Design the outer body of a hinged propeller blade for a spraying drone; its rotor turns anticlockwise seen from above, at 2,100 rpm in hover and 2,800 at most, where each blade should lift 106 N in rain and spray. From the hinge axis, which is 40 mm from the shaft, an 8 mm bolt passes through a root held between washers 10 mm apart, the blade must swing aside by 90° either way, and its tip may reach 510 mm from the shaft; a core of glass-filled PPS lies flush in its underside from 14 mm inboard to 260 mm outboard, covers 8 to 71% of the chord at 98 mm, and must bond to it without glue. The yearly need is 16,000.

The bond decides the material: the same 40% glass-filled PPS, injection moulded over the core while that is hot. PPS also takes up almost no water, so pitch and stiffness hold in rain. The core fills the space under the camber line, which leaves this shot about 5 mm thick where the whole blade is 9.6 mm.

The root is a disc, 28 mm across and 10 mm thick, with an 8.1 mm bore, so it can turn between its washers. The chord grows to 79 mm at 98 mm out and narrows to the tip at 468 mm. Pitch falls from 20° to 8°, because the outer sections move faster through the same inflow. The tip region stands up to 13.5 mm above the root: the whole blade, about 0.17 kg, pulls outward with some 3 kN at full speed, and on a raised blade that pull bends against the lift. Flutter is still to be tested.

CAD program (CadQuery, mm):

```python
"""CCW blade."""

from math import cos, radians, sqrt, tan
import cadquery as cq

PIVOT_D = 8
ROOT_D = 28
ROOT_T = 10
GATE_FLAT = 13.9
BLADE = [  # span from the pivot, leading edge, chord, pitch angle, thickness, thickness at the edges, rise
    (8, 11, 22, 0, 9, 5, 0), (15, 11, 22, 0, 9.4, 5, 0), (32, 13, 27, 8, 9.6, 3.6, 0.4), (52, 19, 48, 16, 8.6, 1.6, 1), (74, 26, 70, 20, 7.6, 0.9, 1.7), (98, 28, 79, 20, 7, 0.9, 2.5),
    (135, 28, 78, 18, 6.3, 0.9, 3.7), (190, 26, 72, 15, 5.5, 0.9, 5.5), (260, 23, 63, 12.5, 4.6, 0.9, 8), (330, 19, 53, 10.5, 3.8, 0.9, 10.5), (390, 15, 43, 9, 3, 0.9, 12.5),
    (430, 11, 34, 8, 2.4, 0.9, 13.5), (455, 7, 25, 8, 1.9, 0.9, 13.5), (468, 1, 13, 8, 1.5, 0.9, 11.5)]
CAMBER = 0.044
SPAR = [(0.18, 0.82), (0.15, 0.8), (0.1, 0.76), (0.08, 0.73), (0.08, 0.71), (0.09, 0.68), (0.12, 0.6), (0.28, 0.38)]  # its edges as shares of the chord, from the second section on
SPAR_ROOT = [(-16, 5), (-9, 7), (-4, 11), (4, 11)]  # span, half width


def aerofoil(row, side, shares=(0, 0.04, 0.12, 0.3, 0.5, 0.75, 1)):
    """Points of a blade section from the leading to the trailing edge: side 1 above, -1 below, 0 the camber line."""
    x, lead, chord, pitch, thick, edge, rise = row
    points = []
    for f in shares:
        y = (lead - f * chord) * cos(radians(pitch))
        half = edge / 2 + (thick - edge) / 2 * 2.6 * sqrt(f) * (1 - f)
        camber = CAMBER * chord * min(pitch / 8, 1) * 4 * f * (1 - f)
        points.append((x, y, rise + y * tan(radians(pitch)) + camber + side * half))
    return points


def line(a, b):
    return cq.Edge.makeLine(cq.Vector(*a), cq.Vector(*b))


def chordwise(points):
    return cq.Edge.makeSpline([cq.Vector(*p) for p in points], parameters=[0, 0.06, 0.14, 0.32, 0.51, 0.76, 1])


def blade_moulding():
    sections = []
    for row in BLADE:
        upper, lower = aerofoil(row, 1), aerofoil(row, -1)
        sections.append(cq.Wire.assembleEdges([chordwise(upper), line(upper[-1], lower[-1]), chordwise(lower), line(lower[0], upper[0])]))
    root = (
        cq.Workplane("XZ")
        .polyline([(0, -ROOT_T / 2), (ROOT_D / 2 - 0.2, -ROOT_T / 2), (ROOT_D / 2, 0), (ROOT_D / 2 - 0.2, ROOT_T / 2), (0, ROOT_T / 2)])
        .close()
        .revolve(360, (0, 0, 0), (0, 1, 0))
    )
    gate = cq.Workplane("YZ").workplane(offset=-GATE_FLAT).rect(ROOT_D, ROOT_D).extrude(-5)
    pivot = cq.Workplane("XY").circle((PIVOT_D + 0.1) / 2).extrude(ROOT_T, both=True)
    return cq.Workplane(obj=cq.Solid.makeLoft(sections)).union(root).cut(gate).cut(pivot)


def spar_room():
    """Under the camber line, where the blade is too thick to be moulded in one shot."""
    def section(top):
        (x, lead, _), (_, trail, _) = top[0], top[-1]
        corners = [top[-1], (x, trail - 3, -60), (x, lead + 3, -60), top[0]]
        return cq.Wire.assembleEdges([cq.Edge.makeSpline([cq.Vector(*p) for p in top]), *(line(a, b) for a, b in zip(corners, corners[1:]))])

    tops = [[(x, y, 0) for y in (w, 0, -w)] for x, w in SPAR_ROOT] + [aerofoil(row, 0, (a, (a + b) / 2, b)) for row, (a, b) in zip(BLADE[1:], SPAR)]
    return cq.Workplane(obj=cq.Solid.makeLoft([section(top) for top in tops], True))


def make_ccw_blade():
    return blade_moulding().cut(spar_room())


result = make_ccw_blade()
```
